- The mouth through which a drone's spray tank is filled, shut by a screw cap.
- Datum: the rim's plane and axis.
- Tank: HDPE, flat top 3 mm thick, with a 98 mm round opening. The joint must be tight for good.
- Cap: bore 100.4 mm, skirt reaching 18 mm below the rim. Right-hand grooves, pitch 5, 2.2 deep, 3.3 wide at the open side, flanks at 15 degrees. Its soft gasket covers 90 to 104 mm.
- Strainer: a basket 80 mm in diameter, centred by ribs 83.2 mm across, hanging on lugs 89 mm across. Air must leave beside it during filling.
- Opened by hand many times a day, in crop spray.
- 1,500 a year.

The cap's thread needs closer sizes than a large hollow tank can be moulded to, so the neck is injection moulded on its own. It is HDPE like the tank, because only like plastics weld well. A 112 mm flange, 3 mm thick, is spin-welded to the tank's top, and a 97.8 mm pilot centres it in the opening while it spins.

The wall is 3.5 mm. At the rim a lip of the same thickness reaches in to an 84 mm bore. It does two jobs: the strainer's lugs rest on it, and outside them it gives the gasket a flat ring. Between the 80 mm basket and the bore, a 2 mm gap lets air out.

Two turns of thread are enough for a hand-tight cap. The ridge is 2.2 mm high and 3 mm wide at its base, a little narrower than the cap's groove. Its steep 15 degree flanks push the cap outward less than a 60 degree thread would.

CAD program (CadQuery, mm):

```python
"""Filler neck."""

import math
import cadquery as cq

LEAD_IN = 0.5
FILLER_D = 100
FILLER_H = 38
FILLER_BORE = 84
NECK_WALL, NECK_FLANGE, NECK_FLANGE_T, NECK_STEP, NECK_PILOT, NECK_PLAY = 3.5, 6, 3, 1, 2.5, 0.1
NECK_TURNS, NECK_RIDGE_Z, NECK_RIDGE, NECK_BASE, NECK_FLANK = 2, -15.5, 2.2, 3, 15  # trapezoidal thread
CAP_PITCH = 5


def tan(degrees):
    return math.tan(math.radians(degrees))


def turned(profile):
    """A solid of revolution from (along the axis, radius) corners."""
    return (
        cq.Workplane("XZ")
        .polyline([(r, z) for z, r in profile])
        .close()
        .revolve(360, (0, 0, 0), (0, 1, 0))
    )


def thread_ridge(radius, depth, base, pitch, turn=1.0, flank=30):
    """Part of a turn of a right-hand stub thread about z, rising from +x at z = 0. A negative depth points inward."""
    sunk = math.copysign(0.3, depth)
    foot, crest = base / 2 + 0.3 * tan(flank), base / 2 - abs(depth) * tan(flank)
    path = cq.Workplane(obj=cq.Wire.makeHelix(pitch, pitch * turn, radius))
    return (
        cq.Workplane("XZ")
        .polyline([(radius - sunk, -foot), (radius + depth, -crest), (radius + depth, crest), (radius - sunk, foot)])
        .close()
        .sweep(path, isFrenet=True)
    )


def neck_bore(d, height, bore):
    inside, end = d / 2 - NECK_WALL, -height - NECK_PILOT
    return turned([(0, 0), (0, bore / 2), (-NECK_WALL, bore / 2 + 0.1), (-NECK_WALL, inside), (end, inside - end * tan(0.6)), (end, 0)])


d = FILLER_D
height = FILLER_H
bore = FILLER_BORE

r, flange, pilot = d / 2, d / 2 + NECK_FLANGE, d / 2 - NECK_STEP - NECK_PLAY
ridge = thread_ridge(r, NECK_RIDGE, NECK_BASE, CAP_PITCH, flank=NECK_FLANK)
ridges = cq.Workplane().newObject(
    [ridge.val().translate(cq.Vector(0, 0, NECK_RIDGE_Z + k * CAP_PITCH)) for k in range(NECK_TURNS)]
)
neck = (
    turned([
        (0, 0),
        (0, r - LEAD_IN),
        (-LEAD_IN, r),
        (NECK_FLANGE_T + 0.5 - height, r),
        (NECK_FLANGE_T - height, flange),
        (-height, flange),
        (-height, pilot),
        (-height - NECK_PILOT, pilot - 0.3),
        (-height - NECK_PILOT, 0),
    ])
    .union(ridges)
    .cut(neck_bore(d, height, bore))
)

result = neck
```
